- Sets a piston pump's flow by tilting between 18° (full) and 0°. Datum: where the plane of the pistons' balls crosses the shaft's axis; depths run toward the plate.
- Nine bronze slippers, 24 mm across, circle 10 mm deep, 37 to 38.9 mm out, fed at 250 bar.
- Two PTFE-lined shells, 47.5 mm radius, 15 mm wide, 39.5 mm to either side, centred 7 mm toward the control side, 1.1 mm deep. Their saddles stand 63 mm apart.
- The shaft's 41 mm collar must pass through at 18°.
- The case's cast wall stands 58.5 mm from the shaft's axis; a recess in it, 29 mm wide and reaching 74.5 mm out, takes the control arm.
- Control side: a rod's 12 mm ball pushes with up to 15.4 kN, 59 mm out, 14 mm deep, leaning toward the shaft by 18° (no tilt) to 40.5° (full) from square to the face; a return spring acts 52.7 mm out, 25.5 mm deep (58 mm from the shaft's axis at 18°) through a loose washer, 16 x 22 mm.
- Stop pins meet the back 30 mm deep.
- Thrust 37.3 kN square to the face at 18°, about 29 on the pressure side's shell.
- Mineral oil, -25 to 90 °C. 3,000 a year; patterns affordable, dies not.

Journals, plate and control arm make one awkward shape, so it is sand cast in GJS-600 iron. Nitriding hardens the running face and journals, on which slippers and shells slide.

The sides stand 49.5 mm out, just beyond the slippers' reach of 37 + 12 = 49. Steps beside the journals run between the saddles with 0.15 mm of play each side and guide the plate sideways.

The plate is 20 mm thick round its 46 mm hole. At 18° that hole alone would pass only 46 × cos 18° - 20 × sin 18° = 37.6 mm, too little for the collar. A second bore, 42 mm and parallel to the shaft at full tilt, opens it.

The pressure side's journal carries most load. A drilling, 1.5 mm wide at the running face, takes oil from each passing slipper to a groove there.

On the arm, a cone leads the rod's ball into its socket. Round the spring's spigot two flats, 18° apart, meet in a ridge. The washer rocks across it, so the spring's end is square at both ends of the travel.

The part in FreeCAD (millimetres):

```python
"""Swashplate."""

import math
import FreeCAD as App
import Part
from FreeCAD import Vector

STOCK = 2.5
CASE_R = 58.5
SWASH = 18
SOLE_Z = 10
SWASH_R, SWASH_Y, SWASH_HALF, SWASH_BACK, SWASH_HOLE, COLLAR_D = 55, -4, 49.5, 30, 46, 41
CRADLE_Y = -7  # off the shaft's axis: the pistons' thrust turns the plate onto stroke, against the cradle's friction
GUIDE_DROP = -2 * CRADLE_Y * math.tan(math.radians(SWASH / 2))  # from full angle to none
JOURNAL = (CRADLE_Y, GUIDE_DROP / 2)
CRADLE_R = 47.5
SHELL_X = 39.5
SADDLE_X = 31.5
RIB_X = 27
JOURNAL_X = SADDLE_X - 0.15
UPRIGHT = App.Placement(Vector(0, 0, 0), App.Rotation(Vector(1, 0, 0), -SWASH))  # the shaft's direction, seen from the plate at full angle
SOCKET, SOCKET_FACE = App.Placement(Vector(0, -59, 14), App.Rotation(Vector(1, 0, 0), 150)), 3.5
BIAS_Y = -58
BIAS_SEAT = 8
ARM_R = 11.5
SPIGOT = (14, 4)
ROD_R = 6


def both_sides(half, length):
    """A prism along y, to length each way, from the (x, z) corners of its right half."""
    corners = half + [(-x, z) for x, z in reversed(half)]
    wire = Part.makePolygon([Vector(x, -length, z) for x, z in corners + corners[:1]])
    return Part.Face(wire).extrude(Vector(0, 2 * length, 0))


def above(shape, z):
    """What the shape has above the height z."""
    return shape.common(Part.makeBox(200, 200, 100, Vector(-100, -100, z)))


def slot(r, length, z):
    """A slot's outline at the height z, from the origin along y."""
    return Part.Wire([
        Part.LineSegment(Vector(r, 0, z), Vector(r, length, z)).toShape(),
        Part.Arc(Vector(r, length, z), Vector(0, length + r, z), Vector(-r, length, z)).toShape(),
        Part.LineSegment(Vector(-r, length, z), Vector(-r, 0, z)).toShape(),
        Part.Arc(Vector(-r, 0, z), Vector(0, -r, z), Vector(r, 0, z)).toShape(),
    ])


def on_journal(x, r, angle):
    """A point at a radius and an angle about the journals' axis."""
    a = math.radians(angle)
    return Vector(x, JOURNAL[0] + r * math.cos(a), JOURNAL[1] + r * math.sin(a))


SWASH_PARTING = SOLE_Z - STOCK
BIAS = UPRIGHT * App.Placement(Vector(0, BIAS_Y, BIAS_SEAT), App.Rotation())
SEAT_FLATS = [
    (BIAS, ARM_R + 2, SPIGOT[0] / 2),
    (App.Placement(BIAS.Base, App.Rotation()), ARM_R + 1.5, SPIGOT[0] / 2 - 0.25),
]  # place and radii: square to the spring at full stroke, and at none
CRADLE_FEED, FEED_JET, FEED_BORE = Vector(SHELL_X, CRADLE_Y, SOLE_Z), (1.5, 8), 3  # each slipper that passes sends oil to the pressure side's journal
CRADLE_GROOVE, GROOVE_ARC, GROOVE_CUTTER = (2, 0.8), (-11, 4), 20


def swash_casting():
    """With its stock; parted at the running face."""
    # journals, with the ribs that guide them sideways
    casting = Part.makeCylinder(CRADLE_R + 4, 2 * (SWASH_R + 2), Vector(SWASH_R + 2, *JOURNAL), Vector(-1, 0, 0))
    casting = above(casting, SWASH_BACK)
    casting = casting.cut(both_sides([(RIB_X - 0.5, SWASH_BACK + STOCK), (RIB_X + 0.5, CRADLE_R + 10)], SWASH_R + 5))
    base = Vector(0, 0, SWASH_PARTING)
    casting = casting.fuse(Part.makeCylinder(SWASH_R + 5, SWASH_BACK + STOCK - SWASH_PARTING, base)).removeSplitter()
    casting = casting.common(Part.makeCone(SWASH_R + 0.5, SWASH_R - 1, 50, Vector(0, SWASH_Y, SWASH_PARTING)))
    casting = casting.cut(Part.makeCone(SWASH_HOLE / 2 - 4, SWASH_HOLE / 2 - 2, 50, base))
    # sides
    casting = casting.common(both_sides([(SWASH_HALF + 3.5, 0), (SWASH_HALF + 2, 60)], 100))
    # clear of the case's cast wall at full angle
    wall = Part.makeCylinder(CASE_R - 2.5, 200, Vector(0, 0, -100))
    casting = casting.common(wall.transformed(UPRIGHT.toMatrix()))
    # arm
    top, r = SPIGOT[1] + 1, ARM_R - 0.5
    draft = 32 * math.tan(math.radians(1.5))
    arm = Part.makeLoft([slot(r, 16, top), slot(r + draft, 16, top - 32)], True, True)
    casting = casting.fuse(arm.transformed(BIAS.toMatrix())).removeSplitter()
    return above(casting, SWASH_PARTING)


plate = above(swash_casting(), SOLE_Z)
plate = plate.cut(Part.makeBox(2 * RIB_X - 2, 150, 20, Vector(1 - RIB_X, -75, SWASH_BACK)))

journal = Part.makeBox(25, 120, 120, Vector(JOURNAL_X, -60, -60))
journal = journal.cut(Part.makeCylinder(CRADLE_R, 25, Vector(JOURNAL_X + 25, *JOURNAL), Vector(-1, 0, 0)))
plate = plate.cut(journal)
plate = plate.cut(journal.mirror(Vector(0, 0, 0), Vector(1, 0, 0)))
plate = plate.common(Part.makeBox(2 * SWASH_HALF, 200, 200, Vector(-SWASH_HALF, -100, -100)))

plate = plate.cut(Part.makeCylinder(SWASH_HOLE / 2, SWASH_BACK))
plate = plate.cut(Part.makeCylinder((COLLAR_D + 1) / 2, 50).transformed(UPRIGHT.toMatrix()))

for place, outside, inside in SEAT_FLATS:  # they meet in the ridge that the bias spring's washer rocks on
    ring = Part.makeCylinder(outside, 20).cut(Part.makeCylinder(inside, 20))
    plate = plate.cut(ring.transformed(place.toMatrix()))

# its cone leads the push rod in
lead = Part.makePolygon([
    Vector(0, 0, -ROD_R),
    Vector(0, 0, 20),
    Vector(25, 0, 20),
    Vector(25, 0, SOCKET_FACE),
    Vector(ROD_R + SOCKET_FACE, 0, SOCKET_FACE),
    Vector(ROD_R, 0, 0),
])
middle = ROD_R * math.sqrt(0.5)
ball = Part.Arc(Vector(ROD_R, 0, 0), Vector(middle, 0, -middle), Vector(0, 0, -ROD_R)).toShape()
socket = Part.Face(Part.Wire(lead.Edges + [ball])).revolve(Vector(0, 0, 0), Vector(0, 0, 1), 360)
plate = plate.cut(socket.transformed(SOCKET.toMatrix()))

x = SHELL_X - CRADLE_GROOVE[0] / 2
cutter_r = GROOVE_CUTTER / 2
inner_r = CRADLE_R - CRADLE_GROOVE[1]
path_r, outer_r = inner_r + cutter_r, inner_r + GROOVE_CUTTER
start, end = 90 - GROOVE_ARC[1], 90 - GROOVE_ARC[0]
# the cutter's centre, moved on by its radius, at each end of the groove
a, b = math.radians(start), math.radians(end)
start_tip = on_journal(x, path_r, start) + Vector(0, math.sin(a), -math.cos(a)) * cutter_r
end_tip = on_journal(x, path_r, end) + Vector(0, -math.sin(b), math.cos(b)) * cutter_r
groove = Part.Wire([
    Part.Arc(on_journal(x, inner_r, start), on_journal(x, inner_r, (start + end) / 2), on_journal(x, inner_r, end)).toShape(),
    Part.Arc(on_journal(x, inner_r, end), end_tip, on_journal(x, outer_r, end)).toShape(),
    Part.Arc(on_journal(x, outer_r, end), on_journal(x, outer_r, (start + end) / 2), on_journal(x, outer_r, start)).toShape(),
    Part.Arc(on_journal(x, outer_r, start), start_tip, on_journal(x, inner_r, start)).toShape(),
])
plate = plate.cut(Part.Face(groove).extrude(Vector(CRADLE_GROOVE[0], 0, 0)))

plate = plate.cut(Part.makeCylinder(FEED_JET[0] / 2, FEED_JET[1], CRADLE_FEED))
bore_end = CRADLE_FEED + Vector(0, 0, FEED_JET[1] - 1)
point = FEED_BORE / 2 * math.tan(math.radians(20))
drill = Part.makeCylinder(FEED_BORE / 2, CRADLE_R, bore_end)
drill = drill.fuse(Part.makeCone(0, FEED_BORE / 2, point, bore_end - Vector(0, 0, point)))
plate = plate.cut(drill)

result = plate.removeSplitter()
Part.show(result)
```
